- Closes a small connector box on the inner side of an ankle unit, and keeps tugs on its cables off the plugs.
- Datum: ankle axis; x fore and aft, z up, y toward the wearer. Millimetres.
- Box opening: rim at y 19.5, from z 12.3 to 33. It is 34 wide up to z 22 and narrows to 15 from z 26.
- Clamping seat above it: face at y 17, 24 wide, z 33 to 44, with M2 inserts at x ±5, z 35.8 and 41.2.
- Sensor cable: 3.5 diameter, vertical at x 0, half sunk in the seat. It is to be squeezed by 0.6.
- Second lead: 1.2 diameter, in a groove 1.15 deep at x −9.5 on the right ankle unit and x +9.5 on the left.
- The wearer's ankle begins at y 27.
- The cables flex at every step. Dry; must open for service. 200 a year.

Lid and clamp are wanted at the same place and are opened at the same time, so one piece does both with four M2 screws.

The two faces it meets lie 2.5 mm apart in y. The clamp end therefore starts at y 17 and is 4 mm thick, the lid starts at 19.5 and is 1.5 mm thick, and the outer face is flush at y 21. With the screw heads it stays short of the ankle.

The groove for the sensor cable has the cable's own 3.5 mm diameter, but its centre is set 0.6 mm into the seat. It is 1.15 mm deep against the seat's 1.75, so the 3.5 mm cable is pressed into 2.9 mm. The screws sit close on both sides of it, and the clamp bends little. The cable flexes at every step where it leaves the groove at z 44, and a square edge there would wear its jacket. The groove's mouth is therefore rounded by 1 mm, and its other 10 mm squeeze the cable. The seat's mouth must be rounded by 1 mm too before the parts are made, and its designer is asked to do so. The thin lead has no groove here: the flat face presses it by only 0.05 mm. Printed faces can stray by 0.2 mm, so the lead may lie loose by 0.15 mm, and a tug would then reach its plug. It is therefore also tied to the sensor cable, 15 mm above the clamp, which leaves it room to cross the 9.5 mm between them. A 2.5 mm cable tie does it, with a little slack below, so that the squeezed cable takes the tug.

PA12 powder printing makes the stepped shape without tooling. It lies flat in the bed.

The model, in CadQuery:

```python
"""Cable clamp. Squeezes the sensor cable and the angle sensor's lead, and is the housing's lid. A cable tie above it holds the lead to the cable."""

import cadquery as cq

CLEAR = {2: 2.4, 3: 3.4, 4: 4.5, 5: 5.5}
SQUEEZE = 0.6  # of a clamped sensor cable
SENSOR_CABLE_D = 3.5
MOUTH_R = 1  # of the groove, where the sensor cable leaves it and flexes
HOUSING_X = 17
HOUSING_Y = 21
HOUSING_TOP = 44
CORD_Y = 17
LID_Y = 19.5
LID_Z = 12.3
NECK_X = 7.5
CLAMP_X = 12
CLAMP_Z, CLAMP_SCREWS = 33, [(x, z) for x in (-5, 5) for z in (35.8, 41.2)]


def at_y(y):
    """Workplane with x across and z up; a positive extrusion goes toward -y."""
    return cq.Workplane("XZ", origin=(0, y, 0))


def both_sides(half):
    return half + [(-x, z) for x, z in reversed(half)]


clamp = (
    at_y(CORD_Y)
    .moveTo(0, (CLAMP_Z + HOUSING_TOP) / 2)
    .rect(2 * CLAMP_X, HOUSING_TOP - CLAMP_Z)
    .pushPoints(CLAMP_SCREWS)
    .circle(CLEAR[2] / 2)
    .extrude(CORD_Y - HOUSING_Y)
    .edges("|Y").edges("<Z").fillet(1)
    .edges("|Y").edges(">Z").fillet(2)
)

lid = (
    at_y(LID_Y)
    .polyline(both_sides([(HOUSING_X, LID_Z), (HOUSING_X, 22), (NECK_X, 26), (NECK_X, CLAMP_Z)]))
    .close()
    .extrude(LID_Y - HOUSING_Y)
    .edges("|Y").edges("not(<Z or >Z)").fillet(2)
    .edges("|Y").edges("<Z").fillet(1)
)

# the sensor cable's groove, with its round mouth
r = SENSOR_CABLE_D / 2
groove = (
    at_y(CORD_Y - SQUEEZE)
    .moveTo(0, CLAMP_Z)
    .lineTo(r, CLAMP_Z)
    .lineTo(r, HOUSING_TOP - MOUTH_R)
    .tangentArcPoint((MOUTH_R, MOUTH_R))
    .lineTo(r + 2 * MOUTH_R, HOUSING_TOP)
    .lineTo(r + 2 * MOUTH_R, HOUSING_TOP + 1)
    .lineTo(0, HOUSING_TOP + 1)
    .close()
    .revolve(360, (0, 0, 0), (0, 1, 0))
)

result = clamp.union(lid).cut(groove)
```
